A survey drone's autopilot needs airspeed, and its operator needs to see a status light from a distance. One small part on the drone's back should serve both.

- Datum: the middle of the mounting slot, z = 0 being 9 mm above its floor; y points forward. The drone's skin lies about 2 mm above the datum here.
- The slot in the foam is 6.1 mm wide and 17.1 mm long, with round ends. Its floor is open in the middle for tubes and wires.
- Two soft tubes, 2.8 mm outside, come up from below: one for ram pressure, one for static pressure.
- A green LED without a rim, 3 mm across and 5 mm long, sits with its base at z = -3.
- Speeds run from 40 to 110 km/h, so the ram pressure is 76 to 572 Pa.
- The holes must stand clear of the slow air near the skin.
- Full sun, dust and knocks in handling.
- 1,000 a year.

The light has to come through the part itself, and it will be knocked, so I use PC, injection moulded and translucent. It must be a UV-stabilised grade, as plain PC yellows and turns brittle in full sun.

The shape is a slim blade, 6 x 17 mm at its foot, standing 27 mm above the datum and 9 mm into the slot. It tapers by 0.6 degrees a side for the mould, and its top edge is rounded by 1.5 mm.

Three bores rise side by side from the foot and end 2.5 mm below the top. The outer two, 5.4 mm ahead of and behind the middle, start at 3.2 mm, so the tubes can be bonded in. The middle one takes the LED and spreads its light up the blade.

A ram hole of about 1.5 mm opens forward at z = 23, well above the skin. A 1 mm port in each flank at z = 16 feeds the rear bore; with two, a sideslip partly cancels. Air speeds up along the flanks, so the static reading is low by a fixed share of the ram pressure, which the autopilot must be calibrated for.

CAD program (CadQuery, mm):

```python
"""Pitot probe."""

import cadquery as cq

PITOT = (6, 17, 27)
PITOT_SINK = 9
PITOT_BORE_Y = 5.4
STATIC_D = 1
STATIC_Z = 16
LAMP = (3, 5)


def pitot_inlet():
    return cq.Solid.makeCone(0.7, 0.8, 5, cq.Vector(0, PITOT_BORE_Y, PITOT[2] - 4), cq.Vector(0, 1, 0))


def static_ports():
    return cq.Workplane("YZ").center(-PITOT_BORE_Y, STATIC_Z).circle(STATIC_D / 2).extrude(PITOT[0], both=True)


def make_pitot_probe():
    """A blade with a ram hole into its front bore and a static port in each flank into its rear one; a tube is bonded into each bore.
    The flanks' suction is a fixed part of the ram pressure, which the autopilot allows for. The status lamp in the middle bore lights it up."""
    width, length, height = PITOT
    probe = (
        cq.Workplane("XY", origin=(0, 0, -PITOT_SINK))
        .slot2D(length, width, 90)
        .extrude(height + PITOT_SINK, taper=0.6)
        .faces(">Z")
        .edges()
        .fillet(1.5)
    )
    bore_depth = height + PITOT_SINK - 2.5
    for way in (1, -1):
        probe = probe.cut(cq.Solid.makeCone(1.6, 1.3, bore_depth, cq.Vector(0, way * PITOT_BORE_Y, -PITOT_SINK)))
    probe = probe.cut(
        cq.Solid.makeCone(LAMP[0] / 2 + 0.2, LAMP[0] / 2 - 0.15, bore_depth, cq.Vector(0, 0, -PITOT_SINK))
    )
    return probe.cut(pitot_inlet()).cut(static_ports())


result = make_pitot_probe()
```
